- One of three planet gears between sun and fixed ring in a 7:1 servo gearbox.
- Orbit radius: 21.12 from the main axis.
- Sun: 15 teeth, normal module 0.8, pressure angle 20°, right-hand helix 10°, profile shift +0.4.
- Ring: 90 teeth, 70.6 over its tips, 16 wide; its tooth gaps are shifted inward by 0.87 modules to mesh on this orbit.
- It runs on 18 loose needles, 2.5 × 15.8, round a 12 mm race, between hardened thrust washers of 24 mm.
- 1.13 kN at each mesh and 2.2 kN on the bearing, in both directions, double in a stop.
- The output may have 3 arcmin of play, from teeth and needles together.
- Grease for life; 4,500 a year.

The orbit leaves a pitch circle of 2 × 21.12 − 12.19 = 30.05 mm, which is 37 teeth. The helix is left hand, and the profile shift is −0.4 to answer the sun's.

Needles run straight in the bore, so the bore must be as hard as the flanks. It is 16MnCr5, turned, hobbed and case-hardened. Bore, faces and flanks are ground afterwards, because hardening distortion would eat up the allowed play.

The bore is 17.004 mm: race, two needles and 0.004 mm of play. The teeth are 0.004 mm thinner than nominal. With sun and ring thinned alike, teeth and needles add up to about 2 arcmin at the output. Planets are matched to each ring to hold that.

A rim of 5.2 mm remains between bore and tooth roots. The flanks are crowned by 0.001 mm toward both ends.

The model, in CadQuery:

```python
"""Planet. Its ground bore is the needles' outer race."""

import math
import cadquery as cq

EDGE = 0.3
LEAD_IN = 0.5
MODULE, PRESSURE_ANGLE, HELIX = 0.8, 20, 10
PLANET_TEETH = 37
SHIFT = 0.4  # in modules; it goes on to the sun and comes off the planets
PLANET_D = MODULE * PLANET_TEETH / math.cos(math.radians(HELIX))
PLANET_TIP_D = PLANET_D + 2 * MODULE * (1 - SHIFT)
THINNING, NEEDLE_PLAY = 0.004, 0.004  # 2 arcmin at the output; only one grade is drawn and made
GEAR_W = 16
PLANET_CROWN = 0.001
RACE_D = 12
NEEDLE_D = 2.5
PLANET_BORE = RACE_D + 2 * NEEDLE_D + NEEDLE_PLAY


def polar(r, angle):
    return r * math.cos(math.radians(angle)), r * math.sin(math.radians(angle))


def half_tooth(module, teeth, r, helix, shift):
    """Half the angle that an outer involute tooth spans at radius r, square to the axis."""
    slant, flank = math.cos(math.radians(helix)), math.tan(math.radians(PRESSURE_ANGLE))
    pressure = math.atan(flank / slant)
    roll = math.acos(min(1, module * teeth / 2 / slant * math.cos(pressure) / r))
    return math.degrees((math.pi / 2 + 2 * shift * flank) / teeth + math.tan(pressure) - pressure - math.tan(roll) + roll)


def gap_section(flank, root_r):
    """A tooth gap about +x, from the points of one flank, which begin at the round root."""
    other = [(x, -y) for x, y in flank]
    return (
        cq.Workplane("XY")
        .spline(other)
        .lineTo(*flank[-1])
        .spline(flank[::-1])
        .threePointArc((root_r, 0), other[0])
        .close()
        .val()
    )


def twisted(section_at, pitch_d, helix, width):
    """Carries a tooth gap along its helix from z = 0 to width, and a little past both ends."""
    twist = math.degrees(math.tan(math.radians(helix)) / (pitch_d / 2))
    steps = 2 + int(abs(twist) * width / 10)
    heights = [-EDGE + (width + 2 * EDGE) * k / steps for k in range(steps + 1)]
    sections = [section_at(z).moved(cq.Location((0, 0, z), (0, 0, 1), twist * z)) for z in heights]
    return cq.Solid.makeLoft(sections)


def tooth_gap(module, teeth, thinning, helix, width, shift=0, easing=lambda z: 0):
    """One gap of an outer gear, from its round root to beyond the tips. At z = 0 it lies on +x. easing: what comes off each flank at a height."""
    pitch_r = module * teeth / 2 / math.cos(math.radians(helix))
    radii = [pitch_r + module * (shift - 1 + 2.2 * k / 5) for k in range(6)]

    def section_at(z):
        play = math.degrees((thinning / 2 + easing(z)) / pitch_r)
        flank = [polar(r, 180 / teeth - half_tooth(module, teeth, r, helix, shift) + play) for r in radii]
        return gap_section(flank, pitch_r + module * (shift - 1.25))

    return twisted(section_at, 2 * pitch_r, helix, width)


def crowned(crown, z):
    """What comes off each flank of planet or ring at this height in its teeth."""
    return crown * (2 * z / GEAR_W - 1) ** 2


gap = tooth_gap(MODULE, PLANET_TEETH, THINNING, -HELIX, GEAR_W, -SHIFT, lambda z: crowned(PLANET_CROWN, z))
gaps = cq.Workplane("XY").polarArray(0, 0, 360, PLANET_TEETH).eachpoint(gap)
planet = (
    cq.Workplane("XY")
    .circle(PLANET_TIP_D / 2)
    .circle(PLANET_BORE / 2)
    .extrude(GEAR_W)
    .edges(cq.selectors.RadiusNthSelector(-1))
    .chamfer(LEAD_IN)
    .edges(cq.selectors.RadiusNthSelector(0))
    .chamfer(EDGE)
    .cut(gaps)
)

result = planet
```
